Air must rise between the layers of a transformer's coil through ducts 10 mm deep at front and back, while at the sides each layer lies flush on the one below. A spacer is needed for each corner of two such layers, both with an outside corner radius of 11.5 mm, in a coil 216 mm high over its end collars. It is taped to the corner before the next layer is wound taut over it, and that layer takes its own corner from the spacer; the windings average up to 190 °C at full load, and a year's output takes 9,600 spacers.

Taut strip runs straight from one support to the next. A spacer set inward from the corner would let it slant back to the layer's side and close part of the duct, so this one stands on the corner itself.

Its foot is hollowed to 11.5 mm radius and seats on either layer. The head is round, 4 mm in radius, and gives the next layer a smooth corner. To lie flush at the side and 10 mm out at the front, the head's centre must sit 7.5 mm sideways and 17.5 mm forward of the corner's centre. That is 19.0 mm away, with the stick leaning out by 23°. The strip's pull along the front turns the stick inward about the corner's centre with a lever of 17.5 mm, and its pull along the side holds back with only 7.5 mm. Friction under the foot can't make up the difference, so the tape must hold the stick while the strip is wound. Two flutes narrow the section to 5 mm between foot and head.

The section is constant, so I saw it from a pultruded glass profile, which suits 9,600 a year. A 220 °C electrical grade stands the heat and insulates. Each stick is 216 mm long, and so supports the collars as well as the turns.

CAD program (CadQuery, mm):

```python
"""Duct stick. Fits on both sections of the secondary, whose corners are alike."""

import cadquery as cq

COIL_H = 216
DUCT = 10
BORE_W, BORE_D, BORE_R = 62, 111, 2
LAYERS = {  # from the limb outward: the duct under the layer, and its build
    "tube": (0, 2),
    "LV inner": (0, 7.5),  # two layers
    "LV outer": (DUCT, 7.5),  # two layers
    "barrier": (DUCT, 1),
    "HV inner": (0, 9.5),  # four layers
    "HV outer": (DUCT, 7),  # three layers; the last runs downward, and is tapped at every fifth turn from the 70th
}
STICK_W, STICK_WAIST, STICK_FLUTE, STICK_CORNER = 8, 5, 3, 0.5  # the strip runs taut from stick to stick, so the sticks stand at the corners


def layer(name):
    """Width, depth and corner radius of a coil layer's inside and of its outside."""
    w, d, r = BORE_W, BORE_D, BORE_R
    for key, (duct, build) in LAYERS.items():
        if duct:
            r = STICK_W / 2  # it turns round the heads of the sticks
        inside = (w, d + 2 * duct, r)
        w, d, r = w + 2 * build, d + 2 * (duct + build), r + build
        if key == name:
            return inside, (w, d, r)


def stick_reach(name):
    """From the centre of a layer's corner to the centre of the head of the stick that stands on it."""
    step = layer(name)[1][2] - STICK_W / 2
    return cq.Vector(step, step + DUCT)


name = "LV inner"

r, reach = layer(name)[1][2], stick_reach(name).Length
flutes = (
    cq.Workplane("XY")
    .center(0, -(r + reach) / 2)
    .pushPoints([(x * (STICK_WAIST / 2 + STICK_FLUTE), 0) for x in (-1, 1)])
    .circle(STICK_FLUTE)
    .extrude(COIL_H)
)
stick = (
    cq.Workplane("XY")
    .center(0, -reach / 2)
    .slot2D(reach + STICK_W, STICK_W, 90)
    .extrude(COIL_H)
    .cut(cq.Workplane("XY").circle(r).extrude(COIL_H))
    .edges("|Z")
    .edges(">Y")
    .fillet(STICK_CORNER)
    .cut(flutes)
)

result = stick
```
